When its catch lets go, a drive tray's handle should start open by itself and still be pushed at 45 degrees. Please design the spring for this.

Datum: the handle's pin, 2.4 mm thick and vertical; x right, y rearward. With the handle shut, a fixed steel plate faces forward at y 7.9. The handle has a nest round the pin, 2.0 mm in radius and 5.8 mm high, open to the rear and the right. The nest's flat front wall lies at y -2.0 and extends to x 5.8; pushing it forward opens the handle. The handle turns clockwise seen from above. The spring goes into the nest from behind before the pin is fitted, and works indoors for 500 swaps. One per tray, 500,000 a year.

A torsion coil round the pin uses room that is already there. The wire is 0.5 mm stainless spring wire on a mean radius of 1.6 mm. That leaves 0.15 mm to the pin inside and 0.15 mm to the nest outside, so the nest centres the coil while the pin goes in.

About 8.4 turns at 0.55 mm pitch stand 5.1 mm high in the 5.8 mm nest. They give a soft rate, 193,000 x 0.5⁴ / (64 x 3.2 x 8.4) = 7 N·mm per radian, so the torque falls by 5.5 N·mm over the 45 degrees. A further 25 degrees of winding keeps it pushing when the handle is open.

One straight leg, 8.75 mm long, reaches back to the plate. The other, 5.7 mm long, lies along the nest's front wall and pushes the handle open. Neither leg needs a hook, and an automatic wire former makes the piece in one go.

The model shows the spring as it sits with the handle shut, wound by 45 + 25 = 70 degrees. Formed to that shape, it would not push the handle at all. The wire former must be set to the free shape: legs 121.5 degrees apart instead of 51.5, and 8.16 turns on a mean radius of 1.64 mm.

The model, in CadQuery:

```python
"""Lever spring, drawn as fitted with the handle shut: wound 70 degrees from its free shape."""

import math

import cadquery as cq

WIRE = 0.5
COIL_R = 1.6
COIL_PITCH = 0.55
COIL_TURNS = 8
FIXED_LEG, LEVER_LEG = (50, 8.75), (-1.5, 5.7)      # direction and length; one bears on the plate, one in the lever's nest


def leg_vector(direction, length):
    angle = math.radians(direction)
    return cq.Vector(length * math.cos(angle), length * math.sin(angle), 0)


def lever_spring_path():
    turns = COIL_TURNS + (180 - FIXED_LEG[0] + LEVER_LEG[0]) / 360
    helix = cq.Wire.makeHelix(COIL_PITCH, turns * COIL_PITCH, COIL_R)
    place = cq.Location((0, 0, -turns * COIL_PITCH / 2), (0, 0, FIXED_LEG[0] + 90))
    coil = helix.moved(place).Edges()[0]
    start, end = coil.startPoint(), coil.endPoint()
    fixed_leg = cq.Edge.makeLine(start + leg_vector(*FIXED_LEG), start)
    lever_leg = cq.Edge.makeLine(end, end + leg_vector(*LEVER_LEG))
    return cq.Wire.assembleEdges([fixed_leg, coil, lever_leg]), fixed_leg.startPoint()


path, tip = lever_spring_path()
spring = (
    cq.Workplane(cq.Plane(origin=tip, xDir=(0, 0, 1), normal=leg_vector(*FIXED_LEG) * -1))
    .circle(WIRE / 2)
    .sweep(path, isFrenet=True, transition="transformed")
)

result = spring
```
